- Covers a drone's computer tray and guides cooling air: in at the front, through a modem's heat sink, then into a fan.
- Datum: drone centre, floor z = 0, nose toward -y.
- Tray: 42 mm wide inside and at least 46 mm outside; its rim is an arc through (y, z) = (-68, 105.7), (-22, 109.2) and (28, 104.3).
- Screws, 1.9 mm thread-forming: down at (±18.2, 23.4), and inward through the tray's sides at y = -58.3, z = 101.2.
- Sink, hung from this part: 25 x 38 mm, centred at y = -26.3, underside z = 105.8. It reaches z = 111.1 over its full width, 115.5 over 8.5 mm and 117.4 over 3.5 mm. M2 screws at x = ±10, y = -38.6 and -10.6.
- Fan: 25 mm square, centred at y = 5.5, top z = 107.8. Its exhaust leaves sideways below and must not return.
- Sink up to 75 °C; 300 a year.

The sink is tall only in the middle, so I keep the cover low and raise a narrow ridge over the fins, up to z = 119. Its 1.2 mm wall leaves 0.4 mm above the tallest fin, so most of the air must pass between them. The ridge is open in front. A cross wall at y = -4.7 closes the duct and turns the air down to the fan.

Two ribs under the cover, 25.8 mm apart, run just outside the fan and part its intake from the warm exhaust. Between them a flat seat at z = 111.1 shuts the way over the sink's shoulders. Its four screws pass through 2.4 mm holes, wide enough for a printed part to meet drilled threads.

Such inner walls would be hard to mould, and 300 a year wouldn't repay the tool, so it is printed in PA12 with a 1.4 mm skin. Two tabs reach down inside the tray for the side screws.

The model, in FreeCAD:

```python
"""Lid. Crowned cover with a ridge that leads air from its intake over the modem's sink to the fan."""

import math

import FreeCAD as App
import Part
from FreeCAD import Vector

PILOT_D, CLEAR_D = 1.5, 2.2  # for thread-forming screws 1.9
HULL_RIM = [(-68, 105.7), (-22, 109.2), (28, 104.3)]  # an arc: y, z
BAY_X = 21
LID_X, LID_WALL, LID_NOTCH = 23, 1.4, [(9, 18), (14, 28)]
LID_ROWS = [(-69, 107, 106.8), (-57, 111.3, 108.3), (-42, 114, 109.8), (-25, 114.8, 110.5), (-8, 114.2, 110.2), (8, 112.2, 108.8), (19, 109.3, 107.2), (29, 106.3, 105.4)]  # y, crown, edge
RIDGE_Z, RIDGE_Y, RIDGE_HALF, RIDGE_WALL, RIDGE_BLEND, TAIL_BLEND = 119, (-51, 9), 4, 1.2, 3, 6
RIDGE_HOLES, INTAKE_FLOOR = [(4.5, 115.4), (-1.5, 115.4)], 112.2  # y, z of the holes across the ridge's tail
DUCT_END = -4.7  # a wall closes the duct here, ahead of the tail's pocket and holes
LID_SCREW, LID_SCREW_Z, LID_SIDE_SCREW = (18.2, 23.4), 106.4, (23, -58.3, 101.2)
SINK_CLEAR_D = 2.4  # ISO 273 medium for M2: the printed lid's four holes meet the sink's drilled ones
SINK_SCREWS, SINK_SCREW_Z, SINK_BOSS = [(x, y) for x in (-10, 10) for y in (-38.6, -10.6)], 113.2, (4.6, 3.1, 1.6)  # foot radius, top radius, height
MAIN_Z = 92.8
MAIN_T = 1.2
STACK_H = 6
CARRIER_T = 1
MAIN_TOP = MAIN_Z + MAIN_T
MODEM_BOARD_Z = MAIN_TOP + STACK_H
MODEM_BOARD_TOP = MODEM_BOARD_Z + CARRIER_T
SPREADER_Y = 5.5
SPREADER_SIZE = (41, 23.8, 7.8)
FAN = (25, 6)
FAN_Z = MAIN_TOP + SPREADER_SIZE[2]
SHROUD_X, SHROUD_Y, SHROUD_Z = (12.9, 14.1), (-45, 17.5), 105.4  # two ribs under the lid part the intake's air from the cooler's exhaust
MODEM = (30, 52, 0.8)
MODEM_LIFT = 1.5
MODEM_SHIELD = 1.5
MODEM_PAD = (24, 26, 1)
SINK_Z = MODEM_BOARD_TOP + MODEM_LIFT + MODEM[2] + MODEM_SHIELD + MODEM_PAD[2]
SINK_SIZE = (25, 38, 5.3)
SINK_Y = -26.3


def outline(points, plane):
    """A closed wire through corners (u, v) or (u, v, radius) on the plane."""
    corners = [plane(p[0], p[1]) for p in points]
    edges, bends = [], []
    for i, p in enumerate(points):
        corner = corners[i]
        if len(p) == 2:
            bends.append((corner, corner))
            continue
        radius = p[2]
        back = (corners[i - 1] - corner).normalize()
        ahead = (corners[(i + 1) % len(corners)] - corner).normalize()
        half = back.getAngle(ahead) / 2
        reach = radius / math.tan(half)
        middle = corner + (back + ahead).normalize() * (radius / math.sin(half) - radius)
        bends.append((corner + back * reach, middle, corner + ahead * reach))
    for bend, following in zip(bends, [*bends[1:], bends[0]]):
        if len(bend) == 3:
            edges.append(Part.Arc(*bend).toShape())
        edges.append(Part.LineSegment(bend[-1], following[0]).toShape())
    return Part.Wire(edges)


def symmetric(half):
    return [*half, *[(-p[0], *p[1:]) for p in reversed(half) if p[0]]]


def across(y):
    """The plane across the drone at y, with u = x and v = z."""
    return lambda u, v: Vector(u, y, v)


def level(z):
    """The level plane at z, with u = x and v = y."""
    return lambda u, v: Vector(u, v, z)


def along(x):
    """The plane along the drone at x, with u = y and v = z."""
    return lambda u, v: Vector(x, u, v)


def rod(d, z0, z1, x, y):
    """A cylinder along z at x, y."""
    return Part.makeCylinder(d / 2, z1 - z0, Vector(x, y, z0))


def block(x0, x1, y0, y1, z0, z1):
    return Part.makeBox(abs(x1 - x0), abs(y1 - y0), abs(z1 - z0), Vector(min(x0, x1), min(y0, y1), min(z0, z1)))


def loft(sections):
    """A smooth solid through the sections."""
    return Part.makeLoft(sections, True, False, False, 8)


def above_rim():
    """Seen from the side: all that lies above the seam between hull and lid."""
    first, _, last = HULL_RIM
    plane = along(-30)
    arc = Part.Arc(*[plane(*p) for p in HULL_RIM]).toShape()
    rest = [last, (last[0] + 2, last[1] - 0.4), (last[0] + 14, last[1] - 7.5), (last[0] + 14, 125), (first[0], 125), first]
    wire = Part.Wire([arc, Part.makePolygon([plane(*p) for p in rest])])
    return Part.Face(wire).extrude(Vector(60, 0, 0))


def lid_section(y, crown, edge, half):
    arc = Part.Arc(Vector(-half, y, edge), Vector(0, y, crown), Vector(half, y, edge)).toShape()
    rest = Part.makePolygon([Vector(half, y, edge), Vector(half, y, 100), Vector(-half, y, 100), Vector(-half, y, edge)])
    return Part.Wire([arc, rest])


def ridge_section(y, crown):
    """The ridge across y: its flanks run out into the lid's crown."""
    foot = crown - 0.25
    x = RIDGE_HALF + 0.6 * (RIDGE_Z - foot)
    return outline(symmetric([(x + 4, foot - 3), (x + 4, foot - 1.1), (x, foot, RIDGE_BLEND), (RIDGE_HALF, RIDGE_Z, 1)]), across(y))


def ridge_room(y0, y1, floor, corner=0.5):
    """The hollow of the ridge, from y0 back to y1 and down to floor."""
    top, half = RIDGE_Z - RIDGE_WALL, RIDGE_HALF - 0.6 * RIDGE_WALL
    wire = outline(symmetric([(half + 0.6 * (top - floor), floor, corner), (half, top, 1)]), across(y0))
    return Part.Face(wire).extrude(Vector(0, y1 - y0, 0))


front, rear = HULL_RIM[0][0] + 0.2, HULL_RIM[2][0]

panel = loft([lid_section(y, crown + 0.4, edge + 0.4, LID_X) for y, crown, edge in LID_ROWS])
panel_view = outline(symmetric([(7, RIDGE_Y[0] - 3), (11.5, front - 2)]), level(95))
panel = panel.common(Part.Face(panel_view).extrude(Vector(0, 0, 25)))

ridge = loft([ridge_section(y, crown) for y, crown, _ in LID_ROWS])
mouth, tail = RIDGE_Y
side_view = [(mouth - 11, 105), (mouth - 11, RIDGE_Z - 9), (mouth + 0.6, RIDGE_Z + 0.5), (tail, RIDGE_Z + 0.5), (tail, 112.6, TAIL_BLEND), (tail + 9, 108.8), (tail + 9, 105)]
ridge = ridge.common(Part.Face(outline(side_view, along(-LID_X))).extrude(Vector(2 * LID_X, 0, 0)))

pocket = ridge_room(DUCT_END + RIDGE_WALL, rear, 108)
pocket = pocket.cut(loft([lid_section(y, crown + 0.2, edge + 0.2, LID_X) for y, crown, edge in LID_ROWS]))

width, length, height = SINK_SIZE
sink_y, seat = (SINK_Y - length / 2, SINK_Y + length / 2), SINK_Z + height

# two ribs, and between them a seat that shuts the way over the sink's sides
ribs = [block(side * SHROUD_X[0], side * SHROUD_X[1], *SHROUD_Y, SHROUD_Z, RIDGE_Z) for side in (-1, 1)]
shroud = block(-SHROUD_X[0], SHROUD_X[0], SHROUD_Y[0], sink_y[1] - 0.5, seat, RIDGE_Z)
shroud = shroud.fuse(ribs).removeSplitter()
shroud = shroud.common(loft([lid_section(y, crown - 0.5, edge - 0.5, LID_X) for y, crown, edge in LID_ROWS]))

lid = loft([lid_section(*row, LID_X) for row in LID_ROWS])
bosses = [Part.makeCone(*SINK_BOSS, Vector(x, y, SINK_SCREW_Z + 0.2 - SINK_BOSS[2] / 2)) for x, y in SINK_SCREWS]
lid = lid.fuse([panel, ridge]).fuse(bosses)
lid = lid.cut(loft([lid_section(y, crown - LID_WALL, edge - LID_WALL + 0.4, BAY_X - 0.3) for y, crown, edge in LID_ROWS]))
lid = lid.fuse([rod(5.6, 102, LID_SCREW_Z, side * LID_SCREW[0], LID_SCREW[1]) for side in (-1, 1)])
lid = lid.common(above_rim())
top_view = outline(symmetric([(LID_X + 0.5, front, 8), (LID_X + 0.5, rear, 3), (*LID_NOTCH[1], 2), (*LID_NOTCH[0], 1)]), level(95))
lid = lid.common(Part.Face(top_view).extrude(Vector(0, 0, 30)))
lid = lid.fuse(shroud)
lid = lid.cut(block(-SHROUD_X[0], SHROUD_X[0], sink_y[0] - 0.3, sink_y[1], SINK_Z, seat))
lid = lid.cut([ridge_room(front, mouth - 1, INTAKE_FLOOR, 1.2), ridge_room(mouth - 1, DUCT_END, 109), pocket])

# room for the fan's corners
room = FAN[0] / 2 + 0.3
lid = lid.cut(block(-room, room, SPREADER_Y - room, SPREADER_Y + room, FAN_Z, FAN_Z + FAN[1] + 0.15))

for side in (-1, 1):  # tabs for the side screws
    _, y, z = LID_SIDE_SCREW
    lid = lid.fuse(block(side * 16.4, side * (BAY_X - 0.1), y - 3, y + 3, z - 2.6, 107.9))
    lid = lid.cut(Part.makeCylinder(PILOT_D / 2, 5, Vector(side * BAY_X, y, z), Vector(-side, 0, 0)))
    lid = lid.cut(rod(CLEAR_D, 100, LID_SCREW_Z, side * LID_SCREW[0], LID_SCREW[1]))
    lid = lid.cut(rod(4, LID_SCREW_Z, 112, side * LID_SCREW[0], LID_SCREW[1]))

lid = lid.cut([rod(SINK_CLEAR_D, 108, SINK_SCREW_Z, x, y) for x, y in SINK_SCREWS])
lid = lid.cut([rod(4.4, SINK_SCREW_Z, 120, x, y) for x, y in SINK_SCREWS])
lid = lid.cut([Part.makeCylinder(0.9, 20, Vector(-10, y, z), Vector(1, 0, 0)) for y, z in RIDGE_HOLES])

result = lid.removeSplitter()
Part.show(result)
```
